Power and signal leads have to get from the front of a robot to the rear, past a wheel that moves up and down. Design the carrier for one side; 600 are needed a year.

Datum: the robot's middle (x outward, y rearward) and the ground.
- Fixed to an upright steel web, outer face at x 190, with M4 threads at y ±82, height 174.
- Below, the wheel's arm swings up to a height of 180, between x 225 and 245.
- A wheel guard starts at x 279.
- A lift with a sheet skirt moves up and down on the inner side. It reaches x 195.6 within y ±65, from a height of 165 upward.
- Up to a dozen leads, 3 to 8 mm thick, about 2 kg in all. They are tied down and must not fall toward the wheel.

The space is a slot between the swinging arm and the lift, so the tray hangs on the web as a thin shelf above the arm. Its floor lies at 188, 8 mm clear of the arm at full swing. With only 2 kg of leads, 1.5 mm DC01 is stiff enough; it is laser-cut, bent twice and zinc-plated.

One bend makes the flange that screws to the web. The other turns up a lip to 210 at x 268, which keeps the leads from the wheel and stays 11 mm inside the guard.

In the middle the skirt would hit flange and floor. A notch takes away everything inside x 200 over 140 mm of length, which leaves the skirt 4.4 mm. The two screws stand at y ±82, beyond the notch.

Nine slots of 10 x 4, in three rows, take cable ties, so leads can be tied in separate bundles. The tray is 250 long, enough to carry them past the wheel.

The model, in CadQuery:

```python
"""Cable tray."""

import cadquery as cq

WEB_T = 4
WEB_X = 186
TRAY_Z, TRAY_T, TRAY_EDGE, TRAY_HALF, TRAY_LIP = 188, 1.5, 268, 125, 22
TRAY_SCREW = (82, 174)
TRAY_NOTCH = (200, 140)
CLEAR = {3: 3.4, 4: 4.5, 5: 5.5, 6: 6.6, 8: 9, 10: 11}
BOTH = (1, -1)


def tray_slots():
    """Where cable ties pass through the tray, as x and y."""
    return [(x, y) for x in (208, 229, 250) for y in (-100, 0, 100)]


t, web = TRAY_T, WEB_X + WEB_T
inner, outer = t, 2 * t  # bend radii
foot, top = TRAY_SCREW[1] - 8, TRAY_Z + TRAY_LIP

tray = (
    cq.Workplane("XZ")
    .moveTo(web, foot)
    .lineTo(web, TRAY_Z + t - outer)
    .tangentArcPoint((outer, outer))
    .lineTo(TRAY_EDGE - outer, TRAY_Z + t)
    .tangentArcPoint((inner, inner))
    .lineTo(TRAY_EDGE - t, top)
    .lineTo(TRAY_EDGE, top)
    .lineTo(TRAY_EDGE, TRAY_Z + outer)
    .tangentArcPoint((-outer, -outer))
    .lineTo(web + outer, TRAY_Z)
    .tangentArcPoint((-inner, -inner))
    .lineTo(web + t, foot)
    .close()
    .extrude(TRAY_HALF, both=True)
)

slots = (
    cq.Workplane("XY", origin=(0, 0, TRAY_Z))
    .pushPoints(tray_slots())
    .slot2D(10, 4, 90)
    .extrude(t)
)
tray = tray.cut(slots)

# room for the lift's skirt
notch = (
    cq.Workplane("XY", origin=(0, 0, TRAY_Z + t))
    .rect(2 * TRAY_NOTCH[0], TRAY_NOTCH[1])
    .extrude(-30)
    .edges("|Z")
    .fillet(3)
)
tray = tray.cut(notch)

screws = (
    cq.Workplane("YZ", origin=(web, 0, 0))
    .pushPoints([(s * TRAY_SCREW[0], TRAY_SCREW[1]) for s in BOTH])
    .circle(CLEAR[4] / 2)
    .extrude(t)
)
tray = tray.cut(screws)

result = tray
```
